Up the middle of a robot's hollow base gearbox runs a 32 mm cable trunk that twists 180° each way, and a fixed guard must keep it from the gears and the grease. Measured upward from the gearbox's fixed lower face, which has four M6 threads on a 122 mm circle and an O-ring of 107 mm bore, a fixed 104 mm bore reaches to 64 mm, a tube of the same bore spins at 1,200 rpm from there to 166 mm, and a 100 × 120 × 12 mm lip seal sits at 200 to 212 mm, its lip at 202 mm. The seal turns round the guard at 17.5 rpm, the guard goes in from below, and 3,000 are made a year.

The seal fixes the outside at 100 mm, which leaves 2 mm to the spinning tube. A 5 mm wall gives the trunk a 90 mm bore to twist in.

The foot is a 140 × 8 mm flange that covers the O-ring and takes the four screws. Above it, a pilot of 103.96 mm, 36 mm long, centres the pipe in the fixed bore. The length matters at assembly: the pilot is already 10 mm in when the tip meets the lip, so the pipe cannot tilt and cut it. The tip tapers by 1.8 mm a side over 4.4 mm to open the lip gently, and a 0.6 mm chamfer ends it.

The pipe is turned from hollow bar, which saves boring out a solid one. C45 can be induction-hardened where the lip runs, and that track is then plunge-ground, which leaves no spiral to pump grease past the seal.

The model, in CadQuery:

```python
"""Cable pipe, upright. Z = 0 is the underside of the robot's base, so the gearbox's lower face lies at Z = 134."""

import cadquery as cq

LEAD = 0.6  # lead-in of seats, spigots and shafts
SEAL_LEAD = (1.8, 5)
SLIP = 0.04
PIPE_R, PIPE_PILOT, PIPE_TOP = 50, 52 - SLIP / 2, 362
PIPE_OUTSIDE = [
    (70 - LEAD, 126),
    (70, 126 + LEAD),
    (70, 134 - LEAD),
    (70 - LEAD, 134),
    (PIPE_PILOT, 134),
    (PIPE_PILOT, 170 - LEAD),
    (PIPE_PILOT - LEAD, 170),
    (PIPE_R, 170),
    (PIPE_R, PIPE_TOP - SEAL_LEAD[1]),
    (PIPE_R - SEAL_LEAD[0], PIPE_TOP - LEAD),
    (PIPE_R - SEAL_LEAD[0] - LEAD, PIPE_TOP),
]
PIPE_INSIDE = [(45 + LEAD, 126), (45, 126 + LEAD), (45, PIPE_TOP - LEAD), (45 + LEAD, PIPE_TOP)]

blank = (
    cq.Workplane("XZ")
    .polyline(PIPE_OUTSIDE + PIPE_INSIDE[::-1])
    .close()
    .revolve(360, (0, 0, 0), (0, 1, 0))
)

# screw holes
screw_holes = (
    cq.Workplane("XY", origin=(0, 0, 126))
    .polarArray(61, 45, 360, 4)
    .circle(6.6 / 2)
    .extrude(9)
)

result = blank.cut(screw_holes)
```
